This is the body of a 2 kW servo motor. It holds the stator, carries its heat away and joins the two end shields. Measure from its front end and the motor axis.

- Stator: 122.18 ±0.055 across, from 17 to 117, with a notch 4.2 wide and 2 deep along its top from 85.5 back.
- End shields: spigots 5 long, 120.97 in front and 121.97 behind, each with an O-ring 3 from its joint; rear joint at 138. Each shield takes four M6 screws on a 135 circle, the first at 31.4° anticlockwise from the right, seen from the rear.
- Top face: connector with four M3 screws on a 27 square centred at 108; M4 earth screw at 109, 12.5 to the left seen from the rear; three leads entering near 124, in a silicone grommet 0.9 thick.

Stay inside 130 square. Leave the corners open for M8 bolts at ±51.3. Peak torque is 28.6 N m, heat about 145 W, and the body reaches 88 °C. The stator must never turn. We need 10,000 a year.

The section is the same from end to end and must conduct heat, so it is a 6063-T6 extrusion, sawn to 138 and bored. Notched corners clear the mounting bolts and leave four lands 84 wide, each with four grooves.

The bore is 122, which makes the stator 0.18 tight. Heated to 160 °C it grows 0.40 and slips over. In front it steps down to 121, and that 0.5 ledge stops the stator at 17. At 88 °C the loosest pair is almost free, so two M4 holes at 88 and 96 take set screws into the notch.

The wall is 4 at the middle of each land and 2.5 at the notch corners, where a 10 radius keeps it from breaking into the bore. Those thin places may yield slightly at the tightest fit. M6 threads 14 deep sit in the thick metal beside the notches. A 14 x 12 slot with rounded corners at 124.5 passes the leads.

CAD program (CadQuery, mm):

```python
"""Housing, z rearward from its front end, y up, x to the right as seen from the rear.

HOUSING_END and the stations named _AT count from the motor's mounting face, FLANGE_THICK ahead of that end.
"""

from math import cos, radians, sin, tan
import cadquery as cq

PITCH = {3: 0.5, 4: 0.7, 6: 1.0, 8: 1.25}
DRILL_POINT = 140
LEAD_IN = 0.5
FRAME, LAND = 130, 84
NOTCH_RADIUS, LAND_EDGE = 10, 1
TIE_CIRCLE = 135
TIE_ANGLE = 31.4
TIE_THREAD = 6
TIE_DEPTH = 14
FLANGE_THICK = 12
HOUSING_END = 150
HOUSING_LENGTH = HOUSING_END - FLANGE_THICK
GROOVE_WIDTH, GROOVES = 4.5, ((27.3, 6), (34.3, 2.5))  # offset from the middle of a land, depth
NOTCH_GROOVE = (60, 2.5)
FLUTE_D, FLUTE_PITCH, FLUTE_FIRST, FLUTES_LONG, FLUTES_SHORT = 0.9, 1.5, 52.5, 8, 4
HOUSING_BORE = 122
FRONT_SEAT = 121
BORE_LEAD = (0.4, 1)  # radial, axial
LEAD_SLOT, LEAD_SLOT_AT, LEAD_SLOT_RADIUS = (14, 12), 136.5, 3.5
EARTH_AT, EARTH_THREAD, STATOR_PINS_AT, STATOR_PIN = (12.5, 121), 4, (100, 108), (4, 6)
STACK_AT = 29
BLOCK_AT = 120
POWER_SHELL = (28.6, 35, 27, 25.4, 2.4)  # size 18, 1 1/8-18 UNEF
SHELL_THREAD = 3


def slope(degrees):
    return tan(radians(degrees))


def polar(r, degrees):
    return r * cos(radians(degrees)), r * sin(radians(degrees))


TIES = [polar(TIE_CIRCLE / 2, TIE_ANGLE + 90 * k) for k in range(4)]


def shell_holes(shell):
    return [(x * shell[2] / 2, y * shell[2] / 2) for x, y in ((1, 1), (-1, 1), (-1, -1), (1, -1))]


def revolved(points):
    """A round shape from its half section (r, z)."""
    return cq.Workplane("XZ").polyline(points).close().revolve(360, (0, 0, 0), (0, 1, 0))


def drill_depth(thread, depth):
    """The full diameter of a tap drill runs two pitches past the thread."""
    return depth + 2 * PITCH[thread]


def tapped_profile(thread, depth):
    """A blind tapped hole with a chamfered mouth, (r, depth)."""
    core, deep = (thread - PITCH[thread]) / 2, drill_depth(thread, depth)
    mouth = thread / 16
    return [(thread / 2 + mouth, 0), (thread / 2, mouth), (thread / 2, depth), (core, depth), (core, deep), (0, deep + core / slope(DRILL_POINT / 2))]


def tapped_hole(thread, depth):
    return revolved([(0, 0)] + [(r, -z) for r, z in tapped_profile(thread, depth)])


def land_body(length):
    """The square with notched corners that housing and rear end shield share."""
    def reach(edge):
        return max(abs(edge.Center().x), abs(edge.Center().y))

    return (
        cq.Workplane("XY").rect(FRAME, LAND).extrude(length)
        .union(cq.Workplane("XY").rect(LAND, FRAME).extrude(length))
        .edges("|Z").filter(lambda e: reach(e) > LAND / 2 + 1).fillet(LAND_EDGE)
        .edges("|Z").filter(lambda e: reach(e) < LAND / 2 + 0.1).fillet(NOTCH_RADIUS)
    )


STATOR_STOP = STACK_AT - FLANGE_THICK
HOUSING_BORE_PROFILE = [(HOUSING_BORE / 2 + BORE_LEAD[0], HOUSING_LENGTH), (HOUSING_BORE / 2, HOUSING_LENGTH - BORE_LEAD[1]), (HOUSING_BORE / 2, STATOR_STOP),
                        (FRONT_SEAT / 2, STATOR_STOP), (FRONT_SEAT / 2, BORE_LEAD[1]), (FRONT_SEAT / 2 + BORE_LEAD[0], 0)]
LAND_HOLES = [(x, BLOCK_AT + y - FLANGE_THICK, SHELL_THREAD) for x, y in shell_holes(POWER_SHELL)] + [
    (-EARTH_AT[0], EARTH_AT[1] - FLANGE_THICK, EARTH_THREAD), *[(0, station - FLANGE_THICK, STATOR_PIN[0]) for station in STATOR_PINS_AT]]


def groove(x, y, depth):
    return (
        cq.Workplane("XY").center(x, y)
        .rect(GROOVE_WIDTH, 2 * depth).extrude(HOUSING_LENGTH)
        .edges("|Z").fillet(LEAD_IN)
    )


def housing_extrusion():
    """The extruded profile. Each side is the one before, turned by a quarter."""
    flutes = [(side * (FLUTE_FIRST + k * FLUTE_PITCH), LAND / 2) for side, count in ((1, FLUTES_LONG), (-1, FLUTES_SHORT)) for k in range(count)]
    cuts = [groove(side * offset_x, FRAME / 2, depth) for offset_x, depth in GROOVES for side in (1, -1)]
    cuts.append(groove(-NOTCH_GROOVE[0], LAND / 2, NOTCH_GROOVE[1]))
    cuts.append(cq.Workplane("XY").pushPoints(flutes).circle(FLUTE_D / 2).extrude(HOUSING_LENGTH))

    body = land_body(HOUSING_LENGTH)
    for k in range(4):
        for tool in cuts:
            body = body.cut(tool.rotate((0, 0, 0), (0, 0, 1), 90 * k))
    return body


housing = housing_extrusion().cut(revolved([(0, 0), (0, HOUSING_LENGTH), *HOUSING_BORE_PROFILE]))

tie_hole = tapped_hole(TIE_THREAD, TIE_DEPTH)
for x, y in TIES:
    housing = housing.cut(tie_hole.rotate((0, 0, 0), (1, 0, 0), 180).translate((x, y, 0)))
    housing = housing.cut(tie_hole.translate((x, y, HOUSING_LENGTH)))

top = cq.Plane(origin=(0, FRAME / 2, 0), xDir=(-1, 0, 0), normal=(0, 1, 0))
housing = housing.cut(
    cq.Workplane(top).center(0, LEAD_SLOT_AT - FLANGE_THICK)
    .rect(*LEAD_SLOT).extrude(-10)
    .edges("|Y").fillet(LEAD_SLOT_RADIUS)
)
for x, z, thread in LAND_HOLES:
    housing = housing.cut(cq.Workplane(top).center(-x, z).circle(thread / 2).extrude(-10))

result = housing
```
